A toothed belt turns round at the top of a lifting column. You are designing the shaft that carries its pulley. Measure along the shaft from the belt's middle.

The pulley has a 25 mm bore with an 8 mm keyway and reaches from -20 to +32 mm. An M6 set screw in its hub, at +26 mm, bears on the shaft. Two pillow-block bearings with 25 mm bores are centred at -55 and +55 mm. Their inner rings occupy 40.7 to 74.8 mm on each side and are held by set screws. The pulley must turn with the shaft and stay in line with the belt.

Belt tension, hanging weights and reversals together pull with up to 4 kN, square to the shaft. It turns at 140 rpm, reversing every stroke. One a machine, 150 a year.

Both bearings and the pulley have the same 25 mm bore, so the shaft is 25 mm throughout except for one collar. It is turned from C45 against the tailstock, and its seats are 24.98 mm so that the hubs slide on.

The 32 mm collar runs from -40.7 to -20 mm. One face stops the pulley, the other the bearing ring, so the belt's line is set without measuring. The pulley's set screw keeps it against the collar. The shaft is 156 mm long and passes each ring by about 3 mm.

With 4 kN midway between the bearings, bending is 4,000 x 110 / 4 = 110 N m. Counting only the 21 mm left under the keyway, that is 121 MPa, which C45 bears. The keyway is 32 mm long and 4 mm deep for a standard 8 x 7 key. It makes the pulley turn the shaft in its bearings, not slip round on it.

The model, in CadQuery:

```python
"""Head shaft."""

import cadquery as cq

PULLEY_HALF = 20
PILLOW_Y = 55
PILLOW_INNER = 14.3
SHAFT_D, SHAFT_COLLAR, HEAD_SHAFT_HALF = 25, 32, 78
KEY, KEYWAY_DEEP = (8, 7, 32), 4  # DIN 6885 A


def keyway(z):
    return (
        cq.Workplane("YZ")
        .workplane(offset=SHAFT_D / 2 - KEYWAY_DEEP)
        .center(0, z)
        .slot2D(KEY[2], KEY[0], 90)
        .extrude(KEY[1])
    )


SEAT_D = SHAFT_D - 0.02  # h7 in the hubs
HEAD_COLLAR = PILLOW_INNER - PILLOW_Y
HEAD_KEYS = (4,)

collar = (
    cq.Workplane("XY", origin=(0, 0, HEAD_COLLAR))
    .circle(SHAFT_COLLAR / 2)
    .extrude(-PULLEY_HALF - HEAD_COLLAR)
)

shaft = (
    cq.Workplane("XY")
    .circle(SEAT_D / 2)
    .extrude(HEAD_SHAFT_HALF, both=True)
    .faces("<Z or >Z")
    .edges()
    .chamfer(1)
    .union(collar)
    .cut(keyway(HEAD_KEYS[0]))
)

result = shaft
```
